We need 300 brackets a year to hold the foot of a trolley's upright to the rail on which it stands, one on the left and one on the right. Taking the corner between the rail's top and the upright's inner face as datum, at the bracket's middle, the rail has M5 threads 11.5 mm from the upright and 18 mm either side of the middle, in a groove 8 mm wide and 2 mm deep that runs along its top on the line of these threads, and the upright has M5 threads 14 mm up and 6 mm either side. The upright's weight rests directly on the rail, so the bracket has to resist only a sideways push of up to 200 N; the rail's top extends 29 mm inward from the upright, and a sheet panel stands 33 mm in front of the middle.

Two flat faces at a right angle call for a piece of stock angle, sawn and drilled. I take 25 x 25 x 3 mm aluminium 6061-T6, which stays within the 29 mm of rail. The lower leg bridges the rail's groove and bears on 7.5 mm of rail on the upright's side of it and 9.5 mm on the other.

The worst case is one bracket taking the whole 200 N. Acting 12.5 mm above the middle of the lower leg, it gives 2.5 N m. Beside the two holes 43 mm of that leg's width is left, so the stress is about 39 MPa, far below the alloy's yield.

The 54 mm length leaves 9 mm from the outer hole centres to the ends, and 6 mm to the panel. The upright's screws sit between the rail's screws instead of over them, so a key can reach the rail's screws from straight above. All holes are 5.5 mm for M5.

The hole pattern is symmetrical, so the same piece, turned round, fits the other side. It is tumbled and left bare.

The model, in CadQuery:

```python
"""Foot angle."""

import cadquery as cq

SIDES = (-1, 1)
CLEAR = {3: 3.4, 4: 4.5, 5: 5.5, 6: 6.6, 8: 9}
BAY = 315  # from the trolley's middle to the outer faces of the rails and uprights
RUNNER_W = 35
RUNNER_X = BAY - RUNNER_W / 2
UPRIGHT_T = 6
INNER = BAY - UPRIGHT_T
ANGLE = 25
ANGLE_T = 3
ANGLE_L = 54
ANGLE_GAUGE, ANGLE_DOWN, ANGLE_SIDE = 14, 18, 6

result = (
    cq.Workplane("XZ")
    .polyline(
        [
            (0, 0),
            (ANGLE, 0),
            (ANGLE, ANGLE_T),
            (ANGLE_T, ANGLE_T),
            (ANGLE_T, ANGLE),
            (0, ANGLE),
        ]
    )
    .close()
    .extrude(ANGLE_L / 2, both=True)
    .copyWorkplane(cq.Workplane("XY"))
    .pushPoints([(INNER - RUNNER_X, s * ANGLE_DOWN) for s in SIDES])
    .circle(CLEAR[5] / 2)
    .cutBlind(ANGLE_T)
    .copyWorkplane(cq.Workplane("YZ"))
    .pushPoints([(s * ANGLE_SIDE, ANGLE_GAUGE) for s in SIDES])
    .circle(CLEAR[5] / 2)
    .cutBlind(ANGLE_T)
)
```
